The tank on our sprayer model stays dry, but visitors expect a filler cap on it, white like the tank and with something to grip. It does not need to open.

Heights are from the seat in the tank's roof. The seat is a flat recess 22.2 across. Because the roof slopes, its edge stands from almost 0 to 2.9 above the seat. In the middle is a hole 17.2 across, through 4 mm of plastic; a 0.4 chamfer opens it to 18 at the seat. A strap crosses the tank 11.5 ahead of the cap's axis, with its top at 4.9.

Someone leaning on the tank may put the full 100 N on the cap. One per model, 20 a year, indoors.

The body is 22 mm across and fills the recess, which hides the joint on the sloping roof. It passes the strap by 0.5 mm. The wider rim, 24.5 mm, starts at 8.5 mm, well above the strap's top, so it can overhang it.

A 17 mm spigot, 4 long, centres the cap and gives the glue a long joint. The push does not go through the glue: the ring round the spigot sits on the seat, about 126 mm², and 100 N makes 0.8 MPa.

The top is dished 2 mm, with a 2.5 mm wide grip bar across it that stands 2 mm above the rim. A 13 mm bore from below saves resin and leaves 2 mm under the dish.

Resin printing, grip up, keeps these small edges sharp under the white paint.

CAD program (FreeCAD, mm):

```python
"""Filler cap."""

import FreeCAD as App
import Part
from FreeCAD import Vector

PAD = 4  # length of the spigot
LEAD = 0.4  # lead-in chamfer
CAP_D = 22
CAP_RIM_D = 24.5
CAP_H = 12
CAP_RIM_H = 3.5
CAP_SPIGOT_D = 17


def peg(d, length):
    """Peg with a chamfered tip, along -z."""
    shank = Part.makeCylinder(d / 2, length - LEAD, Vector(0, 0, LEAD - length))
    tip = Part.makeCone(d / 2 - LEAD, d / 2, LEAD, Vector(0, 0, -length))
    return shank.fuse(tip).removeSplitter()


cap = Part.makeCylinder(CAP_D / 2, CAP_H)
rim = Part.makeCylinder(CAP_RIM_D / 2, CAP_RIM_H, Vector(0, 0, CAP_H - CAP_RIM_H))
cap = cap.fuse(rim).removeSplitter()
rim_edges = [
    e
    for e in cap.Edges
    if isinstance(e.Curve, Part.Circle) and abs(e.Curve.Radius - CAP_RIM_D / 2) < 1e-4
]
cap = cap.makeFillet(1, rim_edges)

cap = cap.cut(Part.makeCone(CAP_D / 2 - 3, CAP_D / 2 - 1.5, 2, Vector(0, 0, CAP_H - 2)))
grip = Part.makeBox(CAP_D - 1, 2.5, 4, Vector(-(CAP_D - 1) / 2, -2.5 / 2, CAP_H - 2))
cap = cap.multiFuse([grip, peg(CAP_SPIGOT_D, PAD)]).removeSplitter()
cap = cap.cut(Part.makeCylinder(CAP_SPIGOT_D / 2 - 2, CAP_H, Vector(0, 0, -PAD)))

result = cap.removeSplitter()
Part.show(result)
```
